This panel fills the left side of a cabinet, flush with the frame. Mains wiring lies behind it, so its fasteners must be out of reach from outside.

Take the middle of the bay's outer face as datum, x to the rear, y up, depth inward. The bay is 740 mm wide and 620 mm high between 40 mm profiles. Slots for M5 nuts run along the upper and lower rail, 20 mm deep. A cast bracket fills each corner: legs 40 mm long, between 6 and 34 mm deep. An electrical plate stands 40 mm in and spans x = -260 to 260.

The main switch sits at (310, 60). It needs a standard 22 mm mounting hole, and people turn and padlock it daily. Indoor use; we build 100 cabinets a year with one panel each.

Hidden fasteners and a flush face lead to a tray: 1.5 mm DC01, laser-cut, folded on all four sides and powder-coated. The folds also stiffen the sheet round the switch.

The face is 737 x 619 mm. It leaves 1.5 mm at each side, and 1 mm at the top so that the tray goes into the bay. The lower flange stands on the lower rail; the upper one springs up to its rail as the screws are tightened.

The flanges are 30 mm deep, so the slots' line at 20 mm falls well inside them. Two M5 screws in the upper and two in the lower flange, at x = ±280, are driven from within the cabinet. All flanges end 46 mm from the bay's corners, 6 mm clear of the brackets' legs, which they would otherwise hit. The switch gets a 22.5 mm hole.

The panel needs an earth of its own. Its powder coat can insulate it from the frame, so a loose mains wire could make it live. An M4 x 8 weld stud, a bought part that the model leaves out, goes on its inside at (300, 200). It must be welded on before coating and masked, so that it stays bare for an earth wire from the cabinet's mains terminal.

The model, in FreeCAD:

```python
"""Left panel."""

import math
import FreeCAD as App
import Part
from FreeCAD import Vector

TABLE_D = 900
PROFILE = 40
FRAME_H = 700
BAY_D = TABLE_D - 4 * PROFILE
BAY_H = FRAME_H - 2 * PROFILE
PANEL_T, PANEL_FLANGE, PANEL_GAP, PANEL_NOTCH, PANEL_SCREW_X, BEND_R = 1.5, 30, 1.5, 46, 280, 1.5
PANEL_PLAY = 1
MAIN_SWITCH_AT = (310, 60)
BUTTON_HOLE = 22.5
UP = Vector(0, 0, 1)
NORTH = Vector(0, 1, 0)
SOUTH = Vector(0, -1, 0)
CLEARANCE = {3: 3.4, 4: 4.5, 5: 5.5, 6: 6.6, 8: 9}


def block(x0, x1, y0, y1, z0, z1):
    return Part.makeBox(x1 - x0, y1 - y0, z1 - z0, Vector(x0, y0, z0))


def drilled(shape, places, d, depth):
    return shape.cut([Part.makeCylinder(d / 2, depth, point, -out) for point, out in places])


def flange(length, reach, depth, t, turn):
    """A flange folded up from the edge that looks toward turn; its outside stands at reach."""
    outer = BEND_R + t
    y = -length / 2
    diagonal = math.sqrt(0.5)

    def at(x, z):
        return Vector(x, y, z)

    def middle(r):
        return at(reach - outer + r * diagonal, outer - r * diagonal)

    section = Part.Wire([
        Part.Arc(at(reach - outer, 0), middle(outer), at(reach, outer)).toShape(),
        Part.LineSegment(at(reach, outer), at(reach, depth)).toShape(),
        Part.LineSegment(at(reach, depth), at(reach - t, depth)).toShape(),
        Part.LineSegment(at(reach - t, depth), at(reach - t, outer)).toShape(),
        Part.Arc(at(reach - t, outer), middle(BEND_R), at(reach - outer, t)).toShape(),
        Part.LineSegment(at(reach - outer, t), at(reach - outer, 0)).toShape(),
    ])
    return Part.Face(section).extrude(Vector(0, length, 0)).rotated(Vector(0, 0, 0), UP, turn)


def panel_screws(xs, low=PANEL_T, high=PANEL_T + PANEL_PLAY, depths=(PROFILE / 2, PROFILE / 2)):
    """Where screws bear on a panel's flanges, so far from the lower and the upper rail; the panel's z runs into the cabinet."""
    return ([(Vector(x, low - BAY_H / 2, depths[0]), NORTH) for x in xs]
            + [(Vector(x, BAY_H / 2 - high, depths[1]), SOUTH) for x in xs])


PANEL_XS = (-PANEL_SCREW_X, PANEL_SCREW_X)


def panel_tray(bay, xs):
    """A tray that fills a bay of the frame; its flanges stop short of the corner brackets."""
    w, h, bend = bay - 2 * PANEL_GAP, BAY_H, BEND_R + PANEL_T
    tray = block(-w / 2, w / 2, -h / 2, h / 2 - PANEL_PLAY, 0, PANEL_T)
    flanges = []
    for turn, length, reach in ((0, h, w / 2), (90, bay, h / 2 - PANEL_PLAY), (180, h, w / 2), (270, bay, h / 2)):
        half = length / 2 - PANEL_NOTCH
        notch = block(reach - bend, reach, -half - PANEL_T, half + PANEL_T, 0, PANEL_T)
        tray = tray.cut(notch.rotated(Vector(0, 0, 0), UP, turn))
        flanges.append(flange(2 * half, reach, PANEL_FLANGE, PANEL_T, turn))
    tray = tray.fuse(flanges).removeSplitter()
    return drilled(tray, panel_screws(xs), CLEARANCE[5], PANEL_T)


panel = panel_tray(BAY_D, PANEL_XS)
panel = panel.cut(Part.makeCylinder(BUTTON_HOLE / 2, PANEL_T, Vector(*MAIN_SWITCH_AT, 0)))

result = panel
Part.show(result)
```
